Your part ties a sliding door to its timing belt. Origin straight below the belt pulley's axis, midway between the belt's two runs, at the inner face of the door's steel bracket; x points out through the bracket, z along the belt.

The bracket covers x = 0. It has two slots for 2.9 mm screws at y -17.5, z ±9, put in from outside. They are 3.4 mm wide and 6.4 mm long in z, so that the clamp can be shifted by a tooth's pitch to level the door. A fixed upright's face lies at x -13 and must never be touched. The belt has 3 mm pitch, is 6 mm wide and lies from x -7 to -1. Its back is 1.3 mm thick, between y -10.5 and -9.2, with the teeth toward the axis. The returning run is at y +9.2. Stay within y -25 to 5 and z ±20.

The motor's clutch slips at 84 N; assume that one belt takes it all. The belt is already in place and closed when the door is hung. Four to a robot, 4,000 a year.

A closed belt has no end to thread, so the clamp is a comb that is pushed on sideways, with the door's bracket as its lid.

Two jaws stand on a 2.5 mm foot, with a slot between them as wide as the belt's back. The jaw on the toothed side has nine grooves at 3 mm pitch. At 84 N each tooth takes 9.3 N, so the hold on the belt does not depend on squeezing. The hold on the bracket does, as its slots run along the pull: at a friction of 0.2 each of the two screws must keep 210 N. That is under 5 MPa in the nylon round 5 mm of thread, but the screws must be tight. The slot is open toward the bracket, which closes it when the screws are tight.

The clamp is 10 mm deep and leaves 3 mm to the upright. Two 6.5 mm bosses take thread-forming screws directly, without inserts.

Fine grooves and 4,000 pieces suit injection moulding. Glass-filled nylon is stiff enough for thin jaws and holds a screw's thread. Jaws, grooves and bosses all run along x, so a plain two-part mould makes it.

The part in FreeCAD (millimetres):

```python
"""Belt clamp. Origin midway between the belt's two runs, at the bracket's inner face. The grooves in the inner jaw take the belt's teeth."""

import math

import FreeCAD as App
import Part
from FreeCAD import Vector

THIN_WALL = 2.5
DRAFT = 0.6
SIDES = (1, -1)
PILOT_D = 2.3
CARRIAGE_H = 13
BELT_PITCH = 3
BELT_T = 1.3
PULLEY_R = 9.2
CLAMP_H = 30
CLAMP_SCREW_Y = -17.5
CLAMP_SCREW_Z = 9

X_AXIS = Vector(1, 0, 0)


def rectangle(x, y0, y1, z0, z1):
    """Rectangular wire in y and z, at x."""
    return Part.makePolygon([
        Vector(x, y0, z0),
        Vector(x, y1, z0),
        Vector(x, y1, z1),
        Vector(x, y0, z1),
        Vector(x, y0, z0),
    ])


height, jaw = CARRIAGE_H - 3, 2.4
inner, outer = -PULLEY_R, -PULLEY_R - BELT_T
screws = [(CLAMP_SCREW_Y, k * CLAMP_SCREW_Z) for k in SIDES]
seat = THIN_WALL - height
depth = height - THIN_WALL
inset = depth * math.tan(math.radians(DRAFT))


def drafted_bar(y0, y1, z0, z1):
    """Bar from the seat up to x = 0; draft narrows it on the way."""
    return Part.makeLoft([
        rectangle(seat, y0, y1, z0, z1),
        rectangle(0, y0 + inset, y1 - inset, z0 + inset, z1 - inset),
    ], True, True)


y_min, y_max = CLAMP_SCREW_Y - 4, inner + jaw + 0.6
plate = Part.makeBox(THIN_WALL, y_max - y_min, CLAMP_H, Vector(-height, y_min, -CLAMP_H / 2))
corners = [e for e in plate.Edges if abs(e.Length - THIN_WALL) < 1e-6]
plate = plate.makeFillet(1, corners)

jaws = [
    drafted_bar(inner, y_max, 1 - CLAMP_H / 2, CLAMP_H / 2 - 1),
    drafted_bar(outer - jaw, outer, 1 - CLAMP_H / 2, CLAMP_H / 2 - 1),
]
bosses = [Part.makeCone(6.5 / 2, 6.5 / 2 - inset, depth, Vector(seat, y, z), X_AXIS) for y, z in screws]
clamp = plate.multiFuse(jaws + bosses).removeSplitter()

grooves = [
    Part.makeCone(1.9 / 2 - inset, 1.9 / 2, depth, Vector(seat, inner + 0.2, k * BELT_PITCH), X_AXIS)
    for k in range(-4, 5)
]
holes = [Part.makeCylinder((PILOT_D + 0.2) / 2, height, Vector(-height, y, z), X_AXIS) for y, z in screws]
clamp = clamp.cut(grooves + holes)

result = clamp
Part.show(result)
```
